Two of these hold the blades of a model helicopter's tail rotor and let them change pitch at 11,300 rpm. Measure from the tail shaft's axis outward along the blade. A 3 mm stub carries a 3 x 6 x 3.5 mm thrust bearing that starts at 5.1 mm, then a 0.3 mm shim and two 3 x 6 x 2.5 mm ball bearings. The hub's shoulder, 8 mm across, ends at 4 mm. The blade's root is 3 mm thick, with a 2 mm bolt at 21.4 mm, and has to fold about that bolt. Round the bolt a cone on each face, 4.8 mm across at its foot, brings the root to 5.2 mm, so that the bolt is loaded close to the fork's cheeks; the fork must let the cones in. Design for 180 N of pull. A control link attaches by an M2 pin 8.5 mm from the blade's axis, its foot at 4.3 mm. Spinning blades try to flatten their pitch, and about half of that moment should be cancelled here. Needed: 1,600 a year.

The bearings want one true bore, so the grip is turned and bored from the blade's end: 6.03 mm for bonded bearings, in a 9 mm barrel. A 0.8 mm lip at the inner end holds the thrust bearing. Under 180 N it shears at 180 / (π × 6.03 × 0.8) = 12 MPa.

The bore runs on through the fork, which leaves only about 1 mm of cheek at the bolt. Each cheek takes 90 N on a 2 mm bolt, or 46 MPa of bearing stress. I use 7075 for its margin there. The slot is 3.1 mm wide and starts just beyond the bearings.

At the inner end, a turned flange is milled down to two arms, 3 mm thick and at right angles. One takes the link at 8.5 mm. The other stands square to the blade and carries an M2 screw and nut, whose pull works against the flattening moment.

The part in build123d (millimetres):

```python
"""Tail grip. One arm takes the link. The other, square to the blade, carries a screw and nut, whose pull cancels half of the moment that flattens the pitch.
Z runs outward along the blade from the grip's inner end, which lies 4.3 mm from the tail shaft's axis."""

from collections import namedtuple
from math import acos, hypot, sin, tan
from build123d import *

NX = (-1, 0, 0)
PZ = (0, 0, 1)
PITCH = {1.6: 0.35, 2: 0.4, 2.5: 0.45, 3: 0.5}  # ISO metric coarse threads
LEAD = 0.3
BOND = 0.03
tail_root_t = 3
tail_grip_d = 9
tail_grip_length = 20.7
tail_bolt, tail_slot, tail_flat = 17.1, 10.2, 4
tail_lip, tail_arm_r, tail_arm_t = 0.8, 8.5, 3
Race = namedtuple("Race", "name bore d width inner outer flange lip", defaults=(0, 0))
TAIL_RACE = Race("ball bearing MR63ZZ 3x6x2.5", 3, 6, 2.5, 4, 5.2)


def outline(corners, plane=Plane.XY):
    """A flat face through corners (u, v), or (u, v, radius) where the corner is rounded."""
    points, turns = [Vector(c[0], c[1]) for c in corners], []
    for k, corner in enumerate(corners):
        here, radius = points[k], corner[2] if len(corner) > 2 else 0
        back, on = (points[k - 1] - here).normalized(), (points[(k + 1) % len(points)] - here).normalized()
        if radius:
            half = acos(back.dot(on)) / 2
            crown = here + (back + on).normalized() * (radius / sin(half) - radius)
            turns.append((here + back * (radius / tan(half)), crown, here + on * (radius / tan(half))))
        else:
            turns.append((here,))
    edges = []
    for turn, following in zip(turns, turns[1:] + turns[:1]):
        if len(turn) == 3:
            edges.append(Edge.make_three_point_arc(*turn))
        if (following[0] - turn[-1]).length > 1e-6:
            edges.append(Edge.make_line(turn[-1], following[0]))
    return plane * Face(Wire(edges))


def box_corners(u0, v0, u1, v1, radius=0):
    return [(u0, v0, radius), (u1, v0, radius), (u1, v1, radius), (u0, v1, radius)]


def raise_z(face, z0, z1, mode=Mode.ADD):
    """Extrudes a sketch of the XY plane from z0 to z1."""
    extrude(Pos(0, 0, z0) * face, z1 - z0, dir=PZ, mode=mode)


def through(face, mode=Mode.SUBTRACT, reach=60):
    extrude(Pos(face.normal_at() * -reach) * face, 2 * reach, mode=mode)


def turn(section, mode=Mode.ADD):
    """Revolves a half section (radius, z) about Z."""
    revolve(outline(section, Plane.XZ), Axis.Z, mode=mode)


Bore = namedtuple("Bore", "kind d at along depth blind mouth far_mouth", defaults=(0,))


def drilled(d, at, along, depth, sink=0):
    return Bore("drill", d, at, along, depth, False, sink)


def tapped(d, at, along, depth, blind=False):
    return Bore("tap", d, at, along, depth, blind, 0)


def tap_drill(hole):
    """Diameter and full depth of the hole under a thread."""
    return hole.d - PITCH[hole.d], hole.depth + 2 * PITCH[hole.d] * hole.blind


def cut_holes(holes):
    for hole in holes:
        r, mouth, far = hole.d / 2, hole.mouth / 2, hole.far_mouth / 2
        section = [(0, 0), *([(mouth, 0), (r, mouth - r)] if mouth else [(r, 0)]), *([(r, hole.depth + r - far), (far, hole.depth)] if far else [(r, hole.depth)])]
        if hole.blind and hole.kind == "tap":
            core, depth = tap_drill(hole)
            section += [(core / 2, hole.depth), (core / 2, depth), (0, depth + 0.3 * core)]
        else:
            section.append((0, hole.depth + 0.3 * hole.d * hole.blind))
        add(Plane(hole.at, z_dir=hole.along) * Solid.revolve(outline(section, Plane.XZ), 360, Axis.Z), mode=Mode.SUBTRACT)


def star(d, reach, width, angles, blend):
    """A disc with straight arms."""
    with BuildSketch() as sketch:
        Circle(d / 2)
        for angle in angles:
            add(Rot(0, 0, angle) * outline(box_corners(0, -width / 2, reach, width / 2)))
        fillet([v for v in sketch.vertices() if abs(hypot(v.X, v.Y) - d / 2) < 1e-4 and any(abs(abs((Rot(0, 0, -a) * Pos(v.X, v.Y)).position.Y) - width / 2) < 1e-4 for a in angles)], blend)
    return sketch.sketch.face()


def fork(slot_z, gap, flat, length):
    """A blade grip's fork along Z, with flats for its bolt along X."""
    for x0, x1 in ((-gap / 2, gap / 2), (flat, 2 * flat), (-2 * flat, -flat)):
        through(outline(box_corners(x0, slot_z, x1, length + 1), Plane.XZ))


tail_lip_d, tail_seat, tail_flange = 4.4, (TAIL_RACE.d + BOND) / 2, tail_arm_r + 2.3
tail_grip_section = [(tail_lip_d / 2, 0), (tail_flange, 0), (tail_flange, tail_arm_t), (tail_grip_d / 2, tail_arm_t), (tail_grip_d / 2, tail_grip_length - 1.5), (3.9, tail_grip_length),
                     (tail_seat + LEAD, tail_grip_length), (tail_seat, tail_grip_length - LEAD), (tail_seat, tail_lip), (tail_lip_d / 2, tail_lip)]
tail_grip_holes = [drilled(2.1, (tail_flat, 0, tail_bolt), NX, 2 * tail_flat), *[tapped(2, (*p, 0), PZ, tail_arm_t) for p in ((0, -tail_arm_r), (tail_arm_r, 0))]]

with BuildPart() as grip:
    turn(tail_grip_section)
    raise_z(star(tail_grip_d + 0.1, tail_flange + 1, 4.2, (0, -90), 3.2), 0, tail_grip_length, Mode.INTERSECT)
    fork(tail_slot, tail_root_t + 0.1, tail_flat, tail_grip_length)
    cut_holes(tail_grip_holes)

result = grip.part
```
